We need the large wheel of the spur pair that drives a robot's base reducer, 1,200 a year.

It sits on the reducer's hollow input shaft. Datum is the shaft's flange face: 140 mm across, six M8 threads on a 122 mm circle, with a 95.94 mm spigot standing 6 mm above it. An 80 mm cable tube passes through the middle. The chamber's ceiling is 34 mm above the datum, but two screw bosses over the wheel hang down to 25 mm.

The mating pinion has 24 teeth, module 2.5, pressure angle 20°, on a centre distance of 160 mm. Its teeth are cut 0.125 mm thin and reach from 0 to 22 mm above the datum. The reduction must be 4.33. Pinion torque peaks at 75 N m, in both directions; the wheel turns at up to 800 rpm in oil.

The shop can't grind teeth. Allow 0.25 mm of backlash for fits and hardening distortion.

A ratio of 4.33 on 24 teeth gives 104 teeth, and 2.5 × (24 + 104) / 2 confirms the 160 mm centres. The wheel sees 75 × 4.33 = 325 N m, or 2.5 kN at its 130 mm pitch radius.

The teeth are 20 mm wide, so the 22 mm pinion still covers them if it sits up to 2 mm low. 16MnCr5 is hobbed soft and case-hardened. The flanks are then polished, since they can't be ground, and the teeth are cut 0.125 mm thin, which with the pinion's 0.125 mm makes the 0.25 mm of backlash.

Only the 96 mm bore is ground, true to the teeth, because it centres the wheel on the spigot. The web is 10 mm thick. Six M8 screws at 20 kN and a friction of 0.12 hold 0.9 kN m on their 61 mm radius, 2.7 times the peak. A recess 10 mm deep sinks their 8 mm heads below the face and saves mass; it leaves a 9 mm rim under the tooth roots.

CAD program (build123d, mm):

```python
"""A1 gear wheel."""

import math
from typing import NamedTuple
from build123d import *

def top(z, x=0, y=0):
    return Plane((x, y, z), x_dir=(1, 0, 0), z_dir=(0, 0, 1))


def polar(radius, angle):
    return radius * math.cos(math.radians(angle)), radius * math.sin(math.radians(angle))


def on(plane, x=0, y=0, z=0, turn=0, flip=False):
    """A plane shifted within another, turned about its normal, and perhaps turned over."""
    c, s = polar(1, turn)
    return Plane(plane.from_local_coords((x, y, z)), x_dir=plane.x_dir * c + plane.y_dir * s, z_dir=plane.z_dir * (-1 if flip else 1))


def side_of(plane):
    """The plane through another's x and its normal."""
    return Plane(plane.origin, x_dir=plane.x_dir, z_dir=-plane.y_dir)


def ring(radius, count, start=0):
    return tuple(polar(radius, start + 360 * k / count) for k in range(count))


LEAD = 0.8  # lead-in of seats and spigots
MOUTH = 0.3  # countersink of tapped and reamed holes
POINT = 0.3  # height of a drill's point, in diameters
CLEAR = {3: 3.4, 4: 4.5, 5: 5.5, 6: 6.6, 8: 9, 10: 11, 12: 13.5, 16: 17.5}


class Holes(NamedTuple):
    """Like holes in one face. With a pitch they are tapped; spot = (d, height) clears the metal above the face."""
    plane: Plane
    points: tuple
    d: float
    depth: float
    pitch: float = 0
    spot: tuple = ()
    reamed: bool = False

    @property
    def core(self):
        return round(self.d - self.pitch + 0.01, 1) if self.pitch else self.d - (0.2 if self.d < 13 else 0.5) * self.reamed

    @property
    def drilled(self):
        return self.depth + 3 * self.pitch + (2 if self.d < 13 else 0.1) * self.reamed

    def places(self, lift=0):
        return [on(self.plane, x, y, lift) for x, y in self.points]


class Motor(NamedTuple):
    side: float
    length: float
    pilot: float  # radius
    circle: float  # radius of the four screws
    screw: int
    shaft: float  # radius in the bearings
    stub: float  # flange to shaft end
    spline: tuple  # ISO 14, six splines: minor, major, width
    rated: float  # N m
    peak: float
    brake: float
    kilograms: float
    brake_discs: int = 1


LARGE = Motor(180, 270, 57, 100, 12, 20, 55, (28, 32, 7), 28, 75, 42, 26)


class Reducer(NamedTuple):
    """Two-stage cycloidal unit. z = 0 is the case's sealed end; the carrier stands out above it."""
    hub: float  # radius of the carrier
    race: float  # section of the main bearings
    disc: float
    bore: float  # radius of the passage through the carrier
    sun: int  # teeth of module 2
    planet: int
    head: float  # height of the carrier's face
    case: float  # radius
    carrier_screws: tuple  # radius, count, size
    case_screws: tuple
    motor: Motor
    rings: tuple  # bores of the O-rings in the case's and the carrier's face, inside their screws
    carrier_flange: float = 0  # radius
    case_flange: tuple = ()  # radius, top, seat
    hollow: float = 0  # radius inside the centre gear
    wheel: float = 0  # height of the gear wheel's seat

    @property
    def discs(self):
        """Top and bottom of the ring of pins."""
        return -SEAL - self.race, -SEAL - self.race - 2 * self.disc - 3

    @property
    def gears(self):
        """Top and bottom of the first stage."""
        return self.discs[1] - self.race - 4, self.discs[1] - self.race - 4 - FIRST_STAGE

    @property
    def end(self):
        return self.gears[1] - 2

    @property
    def seat(self):
        return self.case_flange[2] if self.case_flange else self.end

    @property
    def ratio(self):
        return RING_PINS * self.planet / self.sun


SEAL = 8
FIRST_STAGE = 9
RING_PINS = 52
A1 = Reducer(150, 15, 17, 50, 48, 42, 28, 196, (222, 24, 12), (180, 24, 12), LARGE, (338, 415), carrier_flange=238, hollow=41, wheel=38)


class Spur(NamedTuple):
    module: float
    pinion: int
    wheel: int
    width: float
    web: float
    screws: tuple  # radius, count, size

    @property
    def centres(self):
        return self.module * (self.pinion + self.wheel) / 2


A1_SPUR = Spur(2.5, 24, 104, 20, 10, (61, 6, 8))
BACKLASH = 0.25


def outline(corners):
    """A polygon; a third number rounds that corner."""
    points = [c[:2] for c in corners]
    if sum(a[0] * b[1] - b[0] * a[1] for a, b in zip(points, points[1:] + points[:1])) < 0:
        points.reverse()
    with BuildSketch() as s:
        Polygon(*points, align=None)
        for x, y, radius in (c for c in corners if len(c) == 3):
            fillet(s.vertices().sort_by_distance((x, y, 0))[0], radius)
    return s.sketch


def raised(sketch, plane, low, high, mode=Mode.ADD):
    """Extrudes a sketch from low to high above a plane."""
    extrude(plane.offset(low) * sketch, high - low, dir=plane.z_dir, mode=mode)


def turned(profile, plane=Plane.XY, mode=Mode.ADD):
    """Revolves (radius, height) corners about a plane's normal."""
    revolve(side_of(plane) * outline(profile), Axis(plane.origin, plane.z_dir), mode=mode)


def drill(*patterns):
    tools = []
    for h in patterns:
        r, core = h.d / 2, h.core / 2
        lead = MOUTH if h.pitch or h.reamed else 0
        wall = [(r + lead, 0), (r, -lead), (r, -h.depth), (core, -h.depth)] if lead else [(r, 0)]
        mouth = [(0, h.spot[1]), (h.spot[0] / 2, h.spot[1]), (h.spot[0] / 2, 0)] if h.spot else [(0, 0)]
        with BuildPart() as tool:
            turned([*mouth, *wall, (core, -h.drilled), (0, -h.drilled - POINT * h.core)])
        tools += [p.location * tool.part for p in h.places()]
    add(tools, mode=Mode.SUBTRACT, clean=False)


def tooth_flank(module, teeth):
    """Five points up an involute of 20 degrees: radius, and angle from the tooth's middle."""
    pitch = module * teeth / 2
    base, tip = pitch * math.cos(math.radians(20)), pitch + module

    def half(radius):
        roll = [math.acos(min(base / r, 1)) for r in (pitch, radius)]
        return math.degrees((module * math.pi - BACKLASH) / (4 * pitch) + math.tan(roll[0]) - roll[0] - math.tan(roll[1]) + roll[1])

    start = max(base, pitch - 1.25 * module)
    return [(r, half(r)) for r in (start + (tip - start) * f for f in (0, 0.12, 0.35, 0.65, 1))]


def gear_outline(module, teeth):
    """The teeth, the first one on +x."""
    points, root = tooth_flank(module, teeth), module * (teeth / 2 - 1.25)
    (start, foot), (tip, land) = points[0], points[-1]
    with BuildLine(mode=Mode.PRIVATE) as tooth:
        for side in (-1, 1):
            flank = [polar(r, side * half) for r, half in points]
            ThreePointArc(*flank[:3])
            ThreePointArc(*flank[2:])
            if root < start:
                Line(polar(root, side * foot), flank[0])
        Line(polar(tip, -land), polar(tip, land))
        Line(polar(root, foot), polar(root, 360 / teeth - foot))
    with BuildSketch() as s:
        make_face([edge.rotate(Axis.Z, 360 * k / teeth) for k in range(teeth) for edge in tooth.edges()])
    return s.sketch


def stepped(*steps, inside=False):
    """A wall of (radius, from, to) steps, with a lead-in at both ends."""
    lead = LEAD if inside else -LEAD
    corners = [(r, z) for r, *ends in steps for z in ends]
    (r0, z0), (r1, z1) = corners[0], corners[-1]
    return [(r0 + lead, z0), (r0, z0 + LEAD), *corners[1:-1], (r1, z1 - LEAD), (r1 + lead, z1)]


def bored(*steps):
    return stepped(*steps, inside=True)


class Round(NamedTuple):
    outside: list
    inside: list = ()

    @property
    def profile(self):
        return [*self.outside, *reversed(self.inside or [(0, self.outside[0][1]), (0, self.outside[-1][1])])]


def wheel_blank(spur, r):
    tip = spur.module * (spur.wheel / 2 + 1)
    return Round(stepped((tip, 0, spur.width)), bored((r.sun, 0, spur.web), (tip - 6 * spur.module, spur.web, spur.width)))


def wheel_holes(spur):
    return Holes(top(spur.web), ring(*spur.screws[:2]), CLEAR[spur.screws[2]], spur.web + 1)


def cut_teeth(module, teeth, width):
    with BuildSketch() as gaps:
        Circle(module * (teeth / 2 + 3))
        add(gear_outline(module, teeth), mode=Mode.SUBTRACT)
    raised(gaps.sketch, Plane.XY, -1, width + 1, Mode.SUBTRACT)


spur = A1_SPUR
r = A1

with BuildPart() as p:
    turned(wheel_blank(spur, r).profile)
    drill(wheel_holes(spur))
    cut_teeth(spur.module, spur.wheel, spur.width)

result = p.part
```
